A spray bottle lies on the flat lid of a field robot. This part keeps it from rolling and gives its strap something to hold.

- Bottle: a cylinder 106 mm across and 154 mm long, 1.2 kg when full.
- Strap: 24 mm wide and 1 mm thick. It goes round bottle and holder together, and opens for refilling.
- Lid: 1.5 mm painted sheet over electrics. It may not be pierced.
- The robot tilts by 10 degrees and shakes on clods.
- The bottle should lie as low as possible: its underside no more than 6 mm above the lid.
- Sun, water and spray liquid.
- One a year.

Since the lid may not be pierced, the holder is glued on and the strap has to pass beneath it. A channel 26 mm wide and 1.5 mm high crosses the underside for the 24 x 1 mm strap. Above it 3 mm of material remain, so the bottle lies 4.5 mm over the lid.

The body is 96 mm long and 28 mm wide. Its top is hollowed to the bottle's 53 mm radius, so the sides rise to 6.4 mm and stop the bottle from rolling. About 1,950 mm² of foot is left for the glue.

At the strap, two flat ears reach out to 32 mm from the middle. The strap leaves from their rounded tips and meets the bottle well out on each side, which steadies it better than a strap from the narrow body would.

A hollow, a channel and thin ears in one small piece suit printing in PA12 powder, which needs no tool or supports. Paint protects it from sun.

CAD program (OpenSCAD, mm):

```openscad
// Bottle cradle. Lies on the lid at z = 0, with the robot's x and y.

$fn = 96;
eps = 0.01;

BOTTLE_D = 106;
BAND_X = 85;
BAND_W = 24;
BAND_Y = 32;
// the strap passes under the cradle, so that the lid has no opening
CRADLE_X = [22, 118];
CRADLE_W = 28;
CRADLE_T = 4.5;
BAND_WAY = 1.5;
CORNER_R = 4;
EAR_R = 1;

module rounded_rect(size, r) {
    offset(r) offset(delta = -r) square(size, center = true);
}

module rod(d, z0, z1) {
    translate([0, 0, z0]) cylinder(d = d, h = z1 - z0);
}

// A block between the limits x, y and z.
module slab(x, y, z) {
    translate([x[0], y[0], z[0]])
        cube([x[1] - x[0], y[1] - y[0], z[1] - z[0]]);
}

module body() {
    translate([(CRADLE_X[0] + CRADLE_X[1]) / 2, 0, 0])
        linear_extrude(2 * CRADLE_T)
            rounded_rect([CRADLE_X[1] - CRADLE_X[0], CRADLE_W], CORNER_R);
}

// ears that spread the strap
module ears() {
    translate([BAND_X - BAND_W / 2, 0, (BAND_WAY + CRADLE_T) / 2])
        rotate([90, 0, 90])
            linear_extrude(BAND_W)
                rounded_rect([2 * BAND_Y, CRADLE_T - BAND_WAY], EAR_R);
}

difference() {
    union() {
        body();
        ears();
    }
    slab([BAND_X - BAND_W / 2 - 1, BAND_X + BAND_W / 2 + 1], [-BAND_Y, BAND_Y], [-eps, BAND_WAY]);
    translate([0, 0, CRADLE_T + BOTTLE_D / 2])
        rotate([0, 90, 0])
            rod(BOTTLE_D, CRADLE_X[0] - eps, CRADLE_X[1] + eps, $fn = 360);
}
```
